The foot of a bench-top robot is open underneath, with a motor and cables inside, and this part closes it against dust and fingers. Measured up from the bench, which the foot stands on directly, there is a recess 148 mm square with 30 mm corner radii, 3.8 mm deep, with a Ø142 opening in its middle and M4 threads at x ±66, y ±44; the motor ends 4.3 mm above the bench. It carries no load, is taken off only for service in a dry room, and 600 are made a year.

Nothing loads this plate, so the height decides it. The recess is 3.8 mm deep and has to hold plate and screw heads, or the robot would rock on its screws. An M4 button head is 2.2 mm high. With a sheet of 1.5 mm that makes 3.7 mm, and 0.1 mm is left to the bench; a 2 mm sheet would not fit.

Laser-cut DC01 is the cheapest way to a flat part like this and needs no tool. It is zinc plated after cutting, so the edges are covered as well.

The outline is 147 mm square with 30 mm corners, which leaves 0.5 mm on each side in the recess and overlaps the Ø142 opening. Four 4.5 mm holes take the screws. The sheet stays flat, without beads or flanges, because the motor ends only 0.5 mm above it.

The model, in build123d:

```python
"""Floor plate. z = 0 is its upper face, which lies on the floor of the recess 3.8 above the bench; Z points down to the bench."""

import math
from collections import namedtuple
from types import SimpleNamespace as Sizes
from build123d import *

def polar(r, angle):
    return r * math.cos(math.radians(angle)), r * math.sin(math.radians(angle))


def corners_of(du, dv, u=0, v=0):
    return [(u + a * du, v + b * dv) for a, b in ((1, 1), (-1, 1), (-1, -1), (1, -1))]


PITCH = {2: 0.4, 2.5: 0.45, 3: 0.5, 4: 0.7, 5: 0.8, 6: 1, 8: 1.25, 13.157: 1.337, 20.955: 1.814}
CLEAR = {2: 2.4, 2.5: 2.9, 3: 3.4, 4: 4.5, 5: 5.5, 6: 6.6, 8: 9}
FLOOR_PLATE = Sizes(half=73.5, r=30, t=1.5, z=3.8, screws=corners_of(66, 44))


def outline(*corners):
    """A polygon; a third number rounds that corner."""
    turn = sum(a[0] * b[1] - a[1] * b[0] for a, b in zip(corners, corners[1:] + corners[:1]))
    with BuildSketch() as sketch:
        Polygon(*[c[:2] for c in corners[::1 if turn > 0 else -1]], align=None)
        for c in corners:
            if len(c) > 2 and c[2] > 0:
                fillet(sketch.vertices().sort_by_distance((c[0], c[1], 0))[0], c[2])
    return sketch.sketch


def window(u0, u1, v0, v1, r=0):
    return outline((u0, v0, r), (u1, v0, r), (u1, v1, r), (u0, v1, r))


def discs(r, *spots):
    with BuildSketch() as sketch:
        with Locations(*(spots or [(0, 0)])):
            Circle(r)
    return sketch.sketch


def arc_slot(r, ends, width):
    start, end = ends
    with BuildSketch() as sketch:
        SlotArc(Edge.make_three_point_arc(*[polar(r, a) for a in (start, (start + end) / 2, end)]), width)
    return sketch.sketch


def prism(sketch, axis, start, end, taper=0):
    """A sketch drawn in the two other axes (X: y, z; Y: x, z; Z: x, y), extruded from start to end."""
    plane = {"X": Plane.YZ.offset(start), "Y": Plane.XZ.offset(-start), "Z": Plane.XY.offset(start)}[axis]
    way = (end - start) * (-1 if axis == "Y" else 1)
    with BuildPart() as body:
        with BuildSketch(plane):
            add(sketch)
        extrude(amount=way, taper=taper)
    return body.part


def lathe(profile):
    """A closed (r, z) profile revolved about Z."""
    with BuildPart() as body:
        with BuildSketch(Plane.XZ):
            add(outline(*profile))
        revolve(axis=Axis.Z)
    return body.part


def on(side, level, spot=(0, 0)):
    """The place of a spot on a face, with Z out of the metal."""
    point = list(spot)
    point.insert("XYZ".index(side[1]), level)
    return Location(point, {"+X": (0, 90, 0), "-X": (0, -90, 0), "+Y": (-90, 0, 0), "-Y": (90, 0, 0), "+Z": (0, 0, 0), "-Z": (180, 0, 0)}[side])


def mouths(cut):
    return [Rot(**{cut.about: cut.turn}) * on(cut.side, cut.level, spot) for spot in cut.spots]


def pilot_hole(cut):
    """Diameter and depth of the drilling under a thread or a reamed hole."""
    if cut.kind == "tap":
        return round((cut.size - PITCH[cut.size]) * 20) / 20, cut.depth + 2 * PITCH[cut.size]
    return (round(cut.size - 0.2, 1), cut.depth + 1) if cut.kind == "ream" else (cut.size, cut.depth)


def hole_tool(cut):
    r, lead = cut.size / 2, {"bore": 0.5, "ream": 0.3}.get(cut.kind, 0)
    if cut.kind == "countersink":
        return lathe([(0, 0), (r, 0), (0, -cut.depth)])
    mouth = [(0, 0), (r + lead, 0), (r, -lead)] if lead else [(0, 0), (r, 0)]
    if cut.through or cut.kind not in ("drill", "tap", "ream"):
        return lathe([*mouth, (r, -cut.depth), (0, -cut.depth)])
    d, depth = pilot_hole(cut)
    step = [(d / 2, -cut.depth), (d / 2, -depth)] if depth > cut.depth else []
    return lathe([*mouth, (r, -cut.depth), *step, (0, -depth - d / 2 * math.tan(math.radians(20)))])


def cut_outline(cut):
    with BuildSketch() as sketch:
        with Locations(*cut.spots):
            if cut.kind == "groove":
                add(arc_slot(cut.size.r, cut.size.ends, cut.size.wide))
            else:
                u, v, *corner = cut.size
                add(window(-u, u, -v, v, *corner))
    return sketch.sketch


def machine(cuts):
    """Takes a table of features out of the part that is being built."""
    for cut in cuts:
        if cut.kind in ("pocket", "flat", "groove"):
            add(prism(cut_outline(cut), cut.side[1], cut.level, cut.level - cut.depth * int(cut.side[0] + "1")), mode=Mode.SUBTRACT)
        else:
            tool = hole_tool(cut)
            with Locations(*mouths(cut)):
                add(tool, mode=Mode.SUBTRACT)


Plate = namedtuple("Plate", "blank t cuts", defaults=((),))


def blank(shape, *openings):
    with BuildSketch() as sketch:
        add(shape)
        for opening in openings:
            add(opening, mode=Mode.SUBTRACT)
    return sketch.sketch


def floor_plate():
    half = FLOOR_PLATE.half
    return Plate(blank(window(-half, half, -half, half, FLOOR_PLATE.r), discs(CLEAR[4] / 2, *FLOOR_PLATE.screws)), FLOOR_PLATE.t)


p = floor_plate()

with BuildPart() as plate:
    extrude(p.blank, amount=p.t, dir=(0, 0, 1))
    machine(p.cuts)

result = plate.part
```
